Four AA cells lie in a tray on a robot's deck, under a display. Design the lid that keeps them in, also upside down (0.9 N), and that a pupil takes off without tools.

Datum: deck surface z = 0, tray centre x = y = 0, front toward -y. In mm:

- Tray: 60.6 long. Along each side runs a rail from z = 2.2 to 4.6, 58.4 over both; below the rails the tray is 56 wide.
- Its end walls are 56.8 wide and 16.9 high, with 0.9 chamfers on their upper side edges and on the front one's outer upper edge; the front one's inner face is at y = -28.5. Cells lie along y at x = ±7.3 and ±21.9 and reach z = 16.7. So do the contact plates on the front wall, which leave x = ±2.1 free between them. Two leads leave over the rear wall.
- Display: parts hang down to z = 27.4; posts stand beyond x = ±42.
- Controller posts stand behind, from y = 40.
- Screw heads 1.9 high stand on the deck beside the tray, from x = ±31.5 outward.
- Camera: ahead of y = -51, 38.7 wide, and it stands 12.9 above the deck. A socket in its top takes a plug from above. Its two brackets reach back to y = -32.4, within x = ±19 and no higher.

Three thousand a year, for classrooms.

With the display above and posts behind, the only way off is forward, past the camera. So the lid slides, and its front wall has a window 55 mm wide and 14 mm high that passes over the camera with 1.1 mm to spare. A plug in the camera's top socket would stop the lid, so it has to come out first. The rear is open for the tray and its leads.

I mould it in ABS with 1.4 mm walls, 61.8 × 64 × 18.6 mm. Two hooks a side reach 1 mm under the rails with 0.15 mm of play below them; their noses slope, so they find the rails. Above each hook a slot goes through the roof, which lets the mould form the hook's top without a slide.

A bump under the roof drops 0.6 mm behind the front end wall and holds the lid shut. Its slope is about 22° for sliding on and 35° for pulling off, so it closes easily and opens with a firmer pull. The upper edges at the front and sides have 2.2 mm chamfers.

CAD program (FreeCAD, mm):

```python
"""Battery lid. Slides on from the front: its hooks run under the tray's rails, and a detent clicks behind the front wall."""

import math
import FreeCAD as App
import Part
from FreeCAD import Vector

DRAFT = 0.6
SHUT_OFF = 3  # lean of openings where the halves of a mould meet
BATTERY_W, BATTERY_L, BATTERY_H = 61.8, 64, 18.6
BATTERY_WALL, BATTERY_CHAMFER = 1.4, 2.2
BATTERY_WINDOW = (55, 14)
TRAY_W = 58.4
TRAY_H = 16.9
BAY_L = 57
RAIL_Z = 2.2
HOOK_YS, HOOK_L, HOOK_REACH = (-6, 22), 8, 1
HOOK_H, DETENT = RAIL_Z - 0.15, 0.6
LEAD_IN = 0.8  # on the hooks' noses


def drafted_block(width, front, rear, height, chamfer, rear_draft=DRAFT):
    """A block on z = 0 with drafted sides, chamfered around the top except at the rear."""
    inset = height * math.tan(math.radians(DRAFT))
    rear_inset = height * math.tan(math.radians(rear_draft))
    # a wedge narrows along y, so it is made lying down and then stood up
    block = Part.makeWedge(
        -width / 2, 0, -rear, -rear + rear_inset, -width / 2 + inset,
        width / 2, height, -front, -front - inset, width / 2 - inset,
    ).rotated(Vector(0, 0, 0), Vector(1, 0, 0), 90)
    edges = [e for e in block.Edges if e.CenterOfMass.z > height - 0.01 and e.CenterOfMass.y < rear - 5]
    return block.makeChamfer(chamfer, edges)


def side_prism(points, x, length):
    """Extrudes a profile of (y, z) points along x, starting at x."""
    corners = [Vector(x, y, z) for y, z in points]
    return Part.Face(Part.makePolygon(corners + corners[:1])).extrude(Vector(length, 0, 0))


def battery_room():
    """The room in the lid: open at the back, and through a window at the front."""
    width, height = BATTERY_WINDOW
    room = drafted_block(
        BATTERY_W - 2 * BATTERY_WALL,
        BATTERY_WALL - BATTERY_L / 2,
        BATTERY_L / 2 + 3 * BATTERY_WALL,
        BATTERY_H - BATTERY_WALL,
        1.2,
    )
    y = 3 - BATTERY_L / 2
    corners = [
        Vector(-width / 2, y, 0),
        Vector(width / 2, y, 0),
        Vector(width / 2 - 0.8, y, height),
        Vector(0.8 - width / 2, y, height),
    ]
    window = Part.Face(Part.makePolygon(corners + corners[:1])).extrude(Vector(0, -4, 0))
    top_corners = [e for e in window.Edges if e.CenterOfMass.z > height - 0.01 and e.BoundBox.YLength > 3]
    window = window.makeFillet(1.5, top_corners)
    return room.fuse(window).removeSplitter()


def hook_slots():  # over the lid's hooks, which frees them from the mould
    lean = (BATTERY_H - HOOK_H) * math.tan(math.radians(SHUT_OFF))
    parts = []
    for y in HOOK_YS:
        sections = []
        for z, inward, outward in ((HOOK_H, 0.2, 0.4), (BATTERY_H, 0.2 + lean, 0.6)):
            x1, x2 = TRAY_W / 2 - HOOK_REACH - inward, TRAY_W / 2 + outward
            y1, y2 = y - HOOK_L / 2 - inward, y + HOOK_L / 2 + inward
            sections.append(Part.makePolygon([
                Vector(x1, y1, z), Vector(x2, y1, z), Vector(x2, y2, z), Vector(x1, y2, z), Vector(x1, y1, z),
            ]))
        parts.append(Part.makeLoft(sections, True))
        nose = y + HOOK_L / 2
        parts.append(side_prism(
            [(nose - 2 * LEAD_IN, HOOK_H), (nose + 0.14, HOOK_H - LEAD_IN - 0.07), (nose + 0.2, HOOK_H)],
            TRAY_W / 2 + 0.4,
            -(HOOK_REACH + 0.6),
        ))
    slots = parts[0].multiFuse(parts[1:]).removeSplitter()
    return slots.fuse(slots.mirror(Vector(0, 0, 0), Vector(1, 0, 0)))


room, slots, ceiling = battery_room(), hook_slots(), BATTERY_H - BATTERY_WALL
lid = drafted_block(BATTERY_W, -BATTERY_L / 2, BATTERY_L / 2, BATTERY_H, BATTERY_CHAMFER, rear_draft=SHUT_OFF)
front_corners = [e for e in lid.Edges if e.BoundBox.ZLength > 10 and e.CenterOfMass.y < 0]
lid = lid.makeFillet(0.8, front_corners)
lid = lid.cut(room).removeSplitter()
lid = lid.cut(slots).removeSplitter()

additions = []
for a in (-1, 1):  # hooks
    x = a * (TRAY_W / 2 + 0.4 - HOOK_REACH / 2)
    reach = HOOK_REACH / 2 + 0.4
    for y in HOOK_YS:
        nose = y + HOOK_L / 2
        additions.append(side_prism(
            [
                (nose - HOOK_L, 0),
                (nose, 0),
                (nose, HOOK_H - LEAD_IN),
                (nose - 2 * LEAD_IN, HOOK_H),
                (nose - HOOK_L, HOOK_H),
            ],
            x - reach,
            2 * reach,
        ))

# detent
wall = -BAY_L / 2
additions.append(side_prism(
    [(wall - 0.4, ceiling), (wall + 0.9, TRAY_H - DETENT), (wall + 1.5, TRAY_H - DETENT), (wall + 3.7, ceiling)],
    -1.8,
    2 * 1.8,
))

result = lid.multiFuse(additions).removeSplitter()
Part.show(result)
```
